Please design the body of a 120 W spindle motor: 10,000 rpm, 0.3 N m peak, about 11 W of winding heat, fan air outside. Datum: lower joint face z 0, on the axis; upper joint face z 72, mm.

- End caps, both ends: pilot 51.97 x 3, flange 76, four M4 on radius 32 at 45°.
- Stator: core 51.96 across, z 39 to 59, bonded in; windings 47 across, 6 beyond each end. Leads leave to the front at z 63 through a 10.2 rubber grommet.
- Lower bearing 26 x 8, z 19 to 27. It locates the spindle both ways and takes 40 N of preload. The spindle's clip below it is 13.2 across.
- Encoder 30 across, 11 high, hangs from z 16 by two M3 at x ±20. Its plug comes out in front, and a hexagon key reaches its set screw from behind.

Bearing and pilots must run true within 0.03. Posts and long screws leave a round space of 114. 300 a year.

Bearing, stator and upper pilot must share one axis, so they are bored in one chucking in a turned 6061 body, 76 mm across. Aluminium also carries the winding heat out. The body is black anodised.

The 52 mm bore serves upper pilot and stator, which stops on a ledge at z 39. Below it the bore is 49 mm, 1 mm clear of the windings. The bearing sits between a 3 mm web and a circlip groove, so it is held both ways. The web's 22 mm hole passes the spindle's clip. Under the web a second 52 mm bore takes the encoder and the lower pilot.

Five grooves, 3 mm wide and 6 mm deep, add some 70% to the outer surface and leave 6 mm of wall at the stator. They lie between z 22.5 and 53.5, clear of the M4 holes from both ends. Two 16 mm wide slots at the bottom pass the encoder's plug and the key. A 9 mm hole squeezes the grommet round the leads.

CAD program (build123d, mm):

```python
"""Motor housing. Stator seat above, encoder room below; the lower bearing lies between the web and a circlip, and locates the spindle both ways."""

from math import cos, radians, sin, tan
from build123d import *

PITCH = {3: 0.5, 4: 0.7, 5: 0.8, 6: 1}  # ISO 261 coarse
DRILL_POINT = 140
EDGE = 0.5  # edge break and lead-in
DECK_Z = 160
SHEET = 1.5
PLATE_T = 10
PLATE_Z = DECK_Z - SHEET - PLATE_T
MOTOR_D, MOTOR_L, MOTOR_BORE, MOTOR_SCREW_R, MOTOR_THREAD_L = 76, 72, 52, 32, 10
FLANGE_T = 10.5
MOTOR_TOP_Z = PLATE_Z - FLANGE_T
MOTOR_Z = MOTOR_TOP_Z - MOTOR_L
ENCODER_ROOM, WEB_T, WEB_BORE = 16, 3, 22
BEARING_W = 8
LOWER_BEARING = (10, 15.1, 26)
LOWER_BEARING_Z = MOTOR_Z + ENCODER_ROOM + WEB_T
BEARING_CLIP, BEARING_CLIP_GROOVE_W, BEARING_SEAT_L = (21.6, 27.2, 1.2), 1.3, 11.5  # DIN 472 26 x 1.2: bore, groove, thickness
STATOR_Z = 105
WINDING_ROOM = 49
FIN_FROM, FIN_PITCH, FIN_GAP, FIN_DEPTH, FIN_COUNT = 22.5, 7, 3, 6, 5
ENCODER_SLOT = (16, 13)  # wide, deep
LEAD_HOLE, LEAD_HOLE_H = 9, 63
ENCODER_SCREW_R = 20
ENCODER_THREAD_L = 6
MIN_Z = (Align.CENTER, Align.CENTER, Align.MIN)
CUT = Mode.SUBTRACT
UP, DOWN, FRONT, BACK, LEFT, RIGHT = (0, 0, 1), (0, 0, -1), (0, -1, 0), (0, 1, 0), (-1, 0, 0), (1, 0, 0)


def outline(corners, plane=Plane.XY):
    """A polygon of corners (u, v) or (u, v, radius)."""
    with BuildSketch(plane) as sketch:
        with BuildLine():
            Polyline([corner[:2] for corner in corners], close=True)
        make_face()
        for u, v, radius in (corner for corner in corners if len(corner) == 3):
            fillet(sketch.vertices().sort_by_distance((u, v, 0))[0], radius)
    return sketch.sketch


def half_section(*corners):
    """The section of a turned piece, from corners (diameter, z) or (diameter, z, radius)."""
    return outline([(d / 2, *rest) for d, *rest in corners], Plane.XZ)


def rod(diameter, z0, z1, mode=Mode.ADD):
    """A round boss or bore along z, at each current location."""
    with Locations((0, 0, min(z0, z1))):
        Cylinder(diameter / 2, abs(z1 - z0), align=MIN_Z, mode=mode)


def drilled_hole(diameter, depth):
    """A blind hole that ends in the drill's point, down from each current location."""
    rod(diameter, -depth, 0, CUT)
    with Locations((0, 0, -depth)):
        Cone(0, diameter / 2, diameter / 2 / tan(radians(DRILL_POINT / 2)), align=(Align.CENTER, Align.CENTER, Align.MAX), mode=CUT)


def tapped_hole(size, depth, mouth=None):
    """A blind thread, drilled three pitches deeper."""
    drilled_hole(size - PITCH[size], depth + 3 * PITCH[size])
    CounterSinkHole(size / 2, (mouth or size + EDGE) / 2, depth, counter_sink_angle=90)


def slab(length, width, z0, z1, mode=Mode.ADD):
    """A rectangular pad or pocket along z, at each current location."""
    with Locations((0, 0, min(z0, z1))):
        Box(length, width, abs(z1 - z0), align=MIN_Z, mode=mode)


def rims(part, *circles):
    """The round edges about z that are given as (diameter, z)."""
    return [
        edge
        for edge in part.edges().filter_by(GeomType.CIRCLE)
        if any(abs(2 * edge.radius - d) < 0.004 and (edge.arc_center - Vector(0, 0, z)).length < 0.004 for d, z in circles)
    ]


def facing(way, x, y, z):
    """A place whose z axis points that way."""
    turns = {UP: (0, 0, 0), DOWN: (180, 0, 0), FRONT: (90, 0, 0), BACK: (-90, 0, 0), LEFT: (0, -90, 0), RIGHT: (0, 90, 0)}
    return Location((x, y, z), turns[way])


def bolt_circle(radius, start=0, count=4):
    return [(radius * cos(radians(start + k * 360 / count)), radius * sin(radians(start + k * 360 / count))) for k in range(count)]


MOTOR_SCREWS = bolt_circle(MOTOR_SCREW_R, 45)
ENCODER_SCREWS = bolt_circle(ENCODER_SCREW_R, 180, 2)

seat, ledge = LOWER_BEARING_Z - MOTOR_Z, STATOR_Z - MOTOR_Z
with BuildPart() as housing:
    revolve(half_section(
        (MOTOR_BORE, 0), (MOTOR_D, 0), (MOTOR_D, MOTOR_L), (MOTOR_BORE, MOTOR_L), (MOTOR_BORE, ledge), (WINDING_ROOM, ledge),
        (WINDING_ROOM, seat + BEARING_SEAT_L), (LOWER_BEARING[2], seat + BEARING_SEAT_L), (LOWER_BEARING[2], seat),
        (WEB_BORE, seat), (WEB_BORE, ENCODER_ROOM), (MOTOR_BORE, ENCODER_ROOM),
    ))
    chamfer(rims(housing, (MOTOR_D, 0), (MOTOR_D, MOTOR_L), (MOTOR_BORE, 0), (MOTOR_BORE, MOTOR_L), (LOWER_BEARING[2], seat + BEARING_SEAT_L)), EDGE)
    rod(BEARING_CLIP[1], seat + BEARING_W, seat + BEARING_W + BEARING_CLIP_GROOVE_W, CUT)
    with BuildSketch(*[Plane.XY.offset(FIN_FROM + k * FIN_PITCH) for k in range(FIN_COUNT)]):
        Circle(MOTOR_D / 2)
        Circle(MOTOR_D / 2 - FIN_DEPTH, mode=CUT)
    extrude(amount=FIN_GAP, mode=CUT)
    with Locations(MOTOR_SCREWS), Locations(facing(DOWN, 0, 0, 0), facing(UP, 0, 0, MOTOR_L)):
        tapped_hole(4, MOTOR_THREAD_L)
    with Locations([facing(DOWN, x, y, ENCODER_ROOM) for x, y in ENCODER_SCREWS]):
        tapped_hole(3, ENCODER_THREAD_L)
    with Locations(facing(FRONT, 0, 0, LEAD_HOLE_H)):  # the stator's leads
        rod(LEAD_HOLE, 0, MOTOR_D, CUT)
    with GridLocations(0, 2 * MOTOR_SCREW_R, 1, 2):  # the encoder's lead in front, its key behind
        slab(ENCODER_SLOT[0], MOTOR_D - MOTOR_BORE, 0, ENCODER_SLOT[1], CUT)

result = housing.part
```
